Between two augers stands a closed gear drive; this is its main body. Datum: the auger axis and the machine's centre plane. "Up" follows the line of gear axes; "behind" is square to it.

- Gears, 15 mm wide on the centre plane: 100 mm across at 0, 82 mm at 87 up, 42 mm at 145 up.
- Left face, at 0: bearing housing, 62 mm spigot, four M5 on a 79 mm circle.
- Left face, at 145 up: motor, 31.5 mm spigot, three M6 on a 45 mm circle, screwed from inside.
- Middle gear's fixed pin: 16 mm, its far end 7 mm deep in the cover.
- Cover and 0.5 mm gasket close the right side, gasket face 9 mm from centre.
- Pivot pin, 16 mm: 116 up, 74 behind.
- Two M8 bolts, 114 and 137 up, 70 and 62 in front, bring 3.3 kN of cylinder pull.
- Auger drums start 21 mm either side of centre.
- Hood over the augers: 3 mm sheet, 109 mm inside radius round their axis, from 49° in front of the line of gear axes to 52° behind; notched for this body from 35° in front to 29° behind.
- Auger torque 160 N·m; grease inside, sludge outside.
- 30 a year.

One body has to hold three gear axes and a pivot in line, so I mill it from stainless 316 plate and finish those seats in one set-up. Thirty a year would not repay a casting pattern.

The body is 28 mm thick, from 19 mm left of centre to the gasket face, which leaves 2 mm to the left drum. The gear room is three overlapping circles with 1 mm round the teeth, widened over the motor's screws. Its floor is 10.5 mm thick: enough for M5 threads that stay blind, so no screw hole opens a leak, and for motor screw heads sunk 6.2 mm.

Round the auger axis the outside radius is 61 mm, leaving a 10 mm wall. Only in front does a nose reach out to 105 mm, 4 mm short of the hood, whose sheet passes between it and the ears for the M8 bolts. Rounded ears reach out to the pivot and the two M8 bolts, so the cylinder's pull goes straight into the body. Ten M4 threads clamp the cover; a dowel and the far end of the middle gear's pin locate it. Two threaded holes at the top take grease plugs.

CAD program (CadQuery, mm):

```python
"""Gear case. The origin is where the auger axis meets the centre plane; x points up the line of gear axes, y behind it, z to the right."""

from math import acos, atan2, cos, degrees, hypot, radians, sin
import cadquery as cq

T6 = 6.35
T10 = 9.53
T32 = 31.75
PITCH = {3: 0.5, 4: 0.7, 5: 0.8, 6: 1, 8: 1.25, 10: 1.5, 16: 2}
TAP_DRILL = {3: 2.5, 4: 3.3, 5: 4.2, 6: 5, 8: 6.8, 10: 8.5, 16: 14}
CLEAR = {3: 3.2, 4: 4.5, 5: 5.5, 6: 6.6, 8: 9, 10: 11, 16: 17}
HEAD_ROOM = {6: 10.5, 8: 14.5}  # counterbores
EDGE = 0.5  # lead-in on turned corners
SLIP = 0.04  # play of the motor's spigot, added to its bore
PRESS = 0.03
PAPER = 0.5
REAM_STOCK = 0.3  # on the diameter
POINT = 0.3  # length of a drill's point, in diameters
SIDES = (-1, 1)  # in front of the line of gear axes, behind it


def polar(r, angle, about=(0, 0)):
    return (about[0] + r * cos(radians(angle)), about[1] + r * sin(radians(angle)))


def circle_of(r, count, start=0):
    return [polar(r, start + 360 * k / count) for k in range(count)]


def along(origin, angle, a, b=0):
    """The point a ahead of origin in the direction angle, and b to the left of that line."""
    return polar(b, angle + 90, polar(a, angle, origin))


MOTOR_SPIGOT = 31.5
MOTOR_SCREWS = circle_of(22.5, 3, 60)
PIVOT = (735, 150)
PIVOT_D = 16
AUGER, CASE_ANGLE, CASE_Y = (867, 111), 131, (T32 + T6) / 2
COVER_IN = CASE_Y - T10
CASE_FACE = COVER_IN - PAPER
AUGER_MODULE = 2
WHEEL_TEETH = 48
MIDDLE_TEETH = 39
PINION_TEETH = 19
FLOOR_Y = 8.5
MIDDLE_AT = AUGER_MODULE * (WHEEL_TEETH + MIDDLE_TEETH) / 2
MOTOR_AT = MIDDLE_AT + AUGER_MODULE * (MIDDLE_TEETH + PINION_TEETH) / 2
CASE_R, CASE_TOP, CASE_TOP_W, CASE_CORNER, CASE_FILLET, EAR_R, PIVOT_EAR_R = 61, 177, 68, 20, 8, 11, 14
CASE_EARS, CASE_NOSE, CASE_THROAT = [(114, -70), (137, -62)], polar(106, -50), polar(104, -20)  # the ears take the cylinder's pull from the two M8 bolts
CASE_PIVOT = along((0, 0), -CASE_ANGLE, PIVOT[0] - AUGER[0], PIVOT[1] - AUGER[1])
COVER_SCREWS = [(a, s * b) for a, b in ((164, 20), (125, 29.5), (52, 45), polar(55.5, 88), polar(55.5, 148)) for s in SIDES]
CASE_DOWEL, CASE_PLUGS, PLUG_Y = ((-55.5, 0), 4, 12), (-5, 5), 1
MOTOR_TURN = 60
MOTOR_SINK = 6.2
COVER_TAP = 11
DOWEL_OUT = 3.5
CASE_MOTOR_SCREWS = [along((MOTOR_AT, 0), MOTOR_TURN, *p) for p in MOTOR_SCREWS]
MIDDLE_NEEDLES = (16, 24, 16)
MIDDLE_PIN_Y = 15.5
HOUSING_SPIGOT = 62
HOUSING_SCREWS = circle_of(39.5, 4, 45)
HOUSING_TAP = 6.2
SEAL_LEAD = 1


def blind_hole(d, depth, pilot=None, deeper=0, point=POINT):
    """A drilled hole, down from z = 0, with the drill's point; with a pilot it is a tapped one."""
    r = (pilot or d) / 2
    side = [(d / 2, -depth), (r, -depth)] * bool(pilot) + [(r, -depth - deeper), (0, -depth - deeper - 2 * point * r)]
    return cq.Workplane("XZ").polyline([(0, 0), (d / 2, 0), *side]).close().revolve(360, (0, 0, 0), (0, 1, 0))


def tapped(m, depth, point=POINT):
    return blind_hole(m, depth, TAP_DRILL[m], 2 * PITCH[m], point)


def reamed(d, depth):
    return blind_hole(d, depth, round(d - REAM_STOCK, 1), 1)


def seat(d, depth, through=False, edge=EDGE):
    """A bore, down from z = 0, with a lead-in at its mouth, or at both ends."""
    r = d / 2
    foot = [(r + edge, -depth), (r, edge - depth)] if through else [(r, -depth)]
    outline = [(0, -depth), *foot, (r, -edge), (r + edge, 0), (0, 0)]
    return cq.Workplane("XZ").polyline(outline).close().revolve(360, (0, 0, 0), (0, 1, 0))


def at_height(z):
    return cq.Workplane("XY", origin=(0, 0, z))


def tangent(point, centre, r, way):
    """Where a line from point touches the circle, on its anticlockwise (1) or clockwise (-1) side."""
    dx, dy = point[0] - centre[0], point[1] - centre[1]
    return polar(r, degrees(atan2(dy, dx) + way * acos(r / hypot(dx, dy))), centre)


def near(body, *points):
    """The upright edges of body that stand on the points."""
    return body.edges("|Z").filter(lambda e: any(hypot(e.Center().x - a, e.Center().y - b) < 0.01 for a, b in points))


def case_block():
    top = [(CASE_TOP, s * CASE_TOP_W / 2) for s in SIDES]
    low = [tangent(p, (0, 0), CASE_R, s) for p, s in zip(top, SIDES)]
    on_flank = lambda a, k: (a, low[k][1] + (top[k][1] - low[k][1]) * (a - low[k][0]) / (CASE_TOP - low[k][0]))
    roots = [CASE_THROAT, on_flank(146, 0), on_flank(132, 1), on_flank(104, 1)]
    chin = tangent(CASE_NOSE, (0, 0), CASE_R, -1)
    (a0, b0), (a1, b1) = CASE_EARS
    out = degrees(atan2(b1 - b0, a1 - a0)) - 90
    front = [tangent(roots[0], CASE_EARS[0], EAR_R, 1), *[polar(EAR_R, out, p) for p in CASE_EARS], tangent(roots[1], CASE_EARS[1], EAR_R, -1)]
    rear = [tangent(roots[2], CASE_PIVOT, PIVOT_EAR_R, 1), tangent(roots[3], CASE_PIVOT, PIVOT_EAR_R, -1)]
    block = (
        at_height(-CASE_Y)
        .moveTo(*chin)
        .lineTo(*CASE_NOSE)
        .lineTo(*roots[0])
        .lineTo(*front[0])
        .threePointArc(polar(EAR_R, -135, CASE_EARS[0]), front[1])
        .lineTo(*front[2])
        .threePointArc(polar(EAR_R, -45, CASE_EARS[1]), front[3])
        .lineTo(*roots[1])
        .lineTo(*top[0])
        .lineTo(*top[1])
        .lineTo(*roots[2])
        .lineTo(*rear[0])
        .threePointArc(polar(PIVOT_EAR_R, 90, CASE_PIVOT), rear[1])
        .lineTo(*roots[3])
        .lineTo(*low[1])
        .threePointArc((-CASE_R, 0), chin)
        .close()
        .extrude(CASE_Y + CASE_FACE)
    )
    block = near(block, *top).fillet(CASE_CORNER)
    block = near(block, *roots[1:]).fillet(CASE_FILLET)
    return near(block, CASE_NOSE, CASE_THROAT).fillet(6)


def gear_room():
    room = at_height(-FLOOR_Y).pushPoints(CASE_MOTOR_SCREWS).circle(6.5).extrude(T32)
    for a, teeth in ((0, WHEEL_TEETH), (MIDDLE_AT, MIDDLE_TEETH), (MOTOR_AT, PINION_TEETH)):
        room = room.union(at_height(-FLOOR_Y).moveTo(a, 0).circle(AUGER_MODULE * (teeth + 2) / 2 + 1).extrude(T32))
    return room


def make_gear_case():
    case = case_block().cut(gear_room())
    for d, point, edge in ((HOUSING_SPIGOT, (0, 0), SEAL_LEAD), (MOTOR_SPIGOT + SLIP, (MOTOR_AT, 0), EDGE)):
        bore = seat(d, CASE_Y, edge=edge).rotate((0, 0, 0), (1, 0, 0), 180)
        case = case.cut(bore.translate((*point, -CASE_Y)))
    housing_hole = tapped(5, HOUSING_TAP, point=0).rotate((0, 0, 0), (1, 0, 0), 180)
    for p in HOUSING_SCREWS:
        case = case.cut(housing_hole.translate((*p, -CASE_Y)))
    case = case.cut(seat(MIDDLE_NEEDLES[0] - PRESS, MIDDLE_PIN_Y - FLOOR_Y).translate((MIDDLE_AT, 0, -FLOOR_Y)))
    case = (
        case.copyWorkplane(at_height(-FLOOR_Y))
        .pushPoints(CASE_MOTOR_SCREWS)
        .cboreHole(CLEAR[6], HEAD_ROOM[6], MOTOR_SINK)
    )
    case = case.cut(seat(PIVOT_D, CASE_Y + CASE_FACE, through=True).translate((*CASE_PIVOT, CASE_FACE)))
    case = case.copyWorkplane(at_height(CASE_FACE)).pushPoints(CASE_EARS).hole(CLEAR[8])
    cover_hole = tapped(4, COVER_TAP)
    for p in COVER_SCREWS:
        case = case.cut(cover_hole.translate((*p, CASE_FACE)))
    case = case.cut(reamed(CASE_DOWEL[1], CASE_DOWEL[2] - DOWEL_OUT).translate((*CASE_DOWEL[0], CASE_FACE)))
    return (
        case.copyWorkplane(cq.Workplane("YZ", origin=(CASE_TOP, 0, -PLUG_Y)))
        .pushPoints([(b, 0) for b in CASE_PLUGS])
        .hole(5, 12)
    )


result = make_gear_case()
```
